- Carries the front door of a benchtop laboratory instrument on two concealed pivots, fixed to the steel wall behind the door.
- Datum: the vertical hinge axis at mid-height; x to the right, y to the rear, in mm.
- Wall: front face at y 13, with 3.4 mm holes at x 21 and 35, z ±75. Screws can only come from behind.
- Door: two hinge ears with outer faces at z ±89.5, and a 0.5 mm washer outside each. The pivots are shoulder screws with 7 mm of M3 thread; their heads lie between the ears.
- The door swings 95°. Its left side wall spans x −8 to −4.8 and ends at y 9.5 when shut. It must swing past freely.
- The door weighs under 1 kg: 10 N on the lower pivot.
- Indoor use, wiped with ethanol. 1,500 a year.

**One bent part holds both pivots.** The door needs two eyes in line, 180 mm apart between their inner faces. A U of 3 mm galvanised steel, lasered and bent, carries both on one web.

**Goose necks.** As the door opens, the rear edge of its side wall swings in behind the axis, where a straight ear would stand. The corner sweeps a radius of √(8² + 9.5²) = 12.4 mm. The web therefore starts 15 mm to the right of the axis, and each ear reaches across in front of it with a neck 10 mm wide.

**Small eyes.** Each has a radius of 4.5 mm, because the door's wall passes 4.8 mm from the axis.

**Threads in the sheet.** The wall screws come from behind, so the web has four M3 threads, each with six turns in 3 mm.

**Strength.** The door's 10 N acts 15 mm out on the neck: 10 × 15 / (10 × 3² / 6) = 10 MPa.

The model, in CadQuery:

```python
"""Hinge bracket, drawn where it sits in the instrument: the brief's datum lies at x -162, y -11, z 290."""

import math
import cadquery as cq

H = 488
BULKHEAD_Y = 2
HINGE_X = -162
HINGE_Y = -11
HINGE_Z = (200, 380)
EAR_R = 4.5
BRACKET_T, BRACKET_X, BRACKET_NECK = 3, (-147, -121), 10
BRACKET_SCREWS = [(x, z) for x in (-141, -127) for z in (290 - 75, 290 + 75)]

low, high = HINGE_Z
left, right = BRACKET_X
tip = HINGE_Y - 1 - BRACKET_NECK

bracket = (
    cq.Workplane("YZ", origin=(HINGE_X - EAR_R, 0, 0))
    .polyline([
        (tip, low - BRACKET_T),
        (BULKHEAD_Y, low - BRACKET_T),
        (BULKHEAD_Y, high + BRACKET_T),
        (tip, high + BRACKET_T),
        (tip, high),
        (BULKHEAD_Y - BRACKET_T, high),
        (BULKHEAD_Y - BRACKET_T, low),
        (tip, low),
    ])
    .close()
    .extrude(right - HINGE_X + EAR_R)
)
bracket = bracket.edges("|X").edges(">>Y[-2]").fillet(BRACKET_T)
bracket = bracket.edges("|X").edges(">Y").fillet(2 * BRACKET_T)

# the goose neck lets the door's rim swing past
outline = (
    cq.Workplane("XY")
    .moveTo(left, BULKHEAD_Y)
    .lineTo(left, HINGE_Y - 1)
    .lineTo(HINGE_X + math.sqrt(EAR_R**2 - 1), HINGE_Y - 1)
    .threePointArc((HINGE_X - EAR_R, HINGE_Y), (HINGE_X, HINGE_Y - EAR_R))
    .lineTo(HINGE_X + 6, tip)
    .lineTo(right, tip)
    .lineTo(right, BULKHEAD_Y)
    .close()
    .moveTo(HINGE_X, HINGE_Y)
    .circle(3 / 2)
    .extrude(H)
)
screws = (
    cq.Workplane("XZ", origin=(0, BULKHEAD_Y, 0))
    .pushPoints(BRACKET_SCREWS)
    .circle(3 / 2)
    .extrude(BRACKET_T)
)

result = bracket.intersect(outline).cut(screws)
```
